- Two of these join a hydraulic hammer's mounting plate to the end of an arm.
- Datum: the arm's hinge axis, x along the hammer, y forward, away from the machine, as the hammer hangs.
- Pins: the hinge at (0, 0) and a link pin at (0, 370). Each is held in a boss with a spigot of 88 mm diameter and a shoulder of 100 mm that bears on this part's outer face.
- The mounting plate's face is at x = 165 and runs from y = -85 to 415. The part is joined to it for good.
- Room across the machine: from 136 to 171 mm off the middle; the arm's end and a bridge link lie inside, bolt washers outside. Two side links swing in this same room, and at full tilt their edges come within 139 mm of the hinge axis.
- Load: the link pin brings up to 182 kN at the cylinder's relief pressure, shared by two cheeks, with hammer shocks.
- A rough-cut hole needs 3 mm of play round a spigot.
- 80 a year.

Both pins and the mounting plate stand square to this part, so a single flat plate can join them. It is plasma-cut from 25.4 mm S355, which fits the 35 mm of room across.

The boss holes are 91 mm: the spigot plus 3 mm of play. The boss's shoulder covers the gap and takes the weld, so the cut hole needs no machining. Round each hole the outline has a 76 mm radius, which leaves 30.5 mm of plate. At the link pin that gives 91 kN / (2 x 30.5 x 25.4) = 59 MPa, before counting the welded boss.

The foot is 465 mm long and stops 20 and 15 mm inside the mounting plate's ends, so the weld can run round it. Between the pins the free edge is hollowed. At the hinge the outline stays 139 - 76 = 63 mm clear of the side links. The outer edges, except the foot, are broken by 0.5 mm.

The model, in FreeCAD:

```python
"""Bracket cheek."""

import math
import FreeCAD as App
import Part
from FreeCAD import Vector

BRACKET_PIN = (0, 370)  # on the hammer's bracket
T25 = 25.4
TORCH_PLAY = 3
SHOULDER = 6
EDGE_BREAK = 0.5  # ground at 45 degrees off the free cut edges of the large plates before they are painted, where small ones are tumbled
COLLAR_D = 100
BRACKET_T, BRACKET_R, BRACKET_DIP, BRACKET_FOOT = T25, 76, (-335, 185, -300), (-65, 400)
MOUNT_AT = 165


def run(a, b):
    """The two ends of the belt's straight from circle a to circle b."""
    dx, dy = b[0] - a[0], b[1] - a[1]
    heading = math.atan2(dy, dx) - math.asin((b[2] - a[2]) / math.hypot(dx, dy))
    out = Vector(math.sin(heading), -math.cos(heading), 0)
    return Vector(a[0], a[1], 0) + out * a[2], Vector(b[0], b[1], 0) + out * b[2]


def belt(*circles):
    following = circles[1:] + circles[:1]
    runs = [run(a, b) for a, b in zip(circles, following)]
    edges = []
    for (p, q), (s, _), (x, y, r) in zip(runs, runs[1:] + runs[:1], following):
        edges.append(Part.LineSegment(p, q).toShape())
        if (s - q).Length > 1e-6:
            centre = Vector(x, y, 0)
            middle = (q - centre) + (s - centre)
            middle.normalize()
            edges.append(Part.Arc(q, centre + middle * abs(r), s).toShape())
    return Part.Face(Part.Wire(edges))


def plate_rims(shape):
    """The edges of the lowest and the highest face."""
    box = shape.BoundBox
    return [e for e in shape.Edges if min(e.CenterOfMass.z - box.ZMin, box.ZMax - e.CenterOfMass.z) < 1e-3]


def break_edges(shape, edges, size):
    """A size of 0 leaves the plate as it is cut."""
    return shape.makeChamfer(size, edges) if size else shape


edge = EDGE_BREAK

cheek = belt(
    (MOUNT_AT, BRACKET_FOOT[0], 0),
    (MOUNT_AT, BRACKET_FOOT[1], 0),
    (*BRACKET_PIN, BRACKET_R),
    BRACKET_DIP,
    (0, 0, BRACKET_R),
).extrude(Vector(0, 0, BRACKET_T))
rims = sorted(plate_rims(cheek), key=lambda e: e.CenterOfMass.x)
cheek = break_edges(cheek, rims[:-2], edge)  # all but its foot
for x, y in ((0, 0), BRACKET_PIN):
    cheek = cheek.cut(Part.makeCylinder((COLLAR_D + TORCH_PLAY) / 2 - SHOULDER, BRACKET_T + 2, Vector(x, y, -1)))

result = cheek
Part.show(result)
```
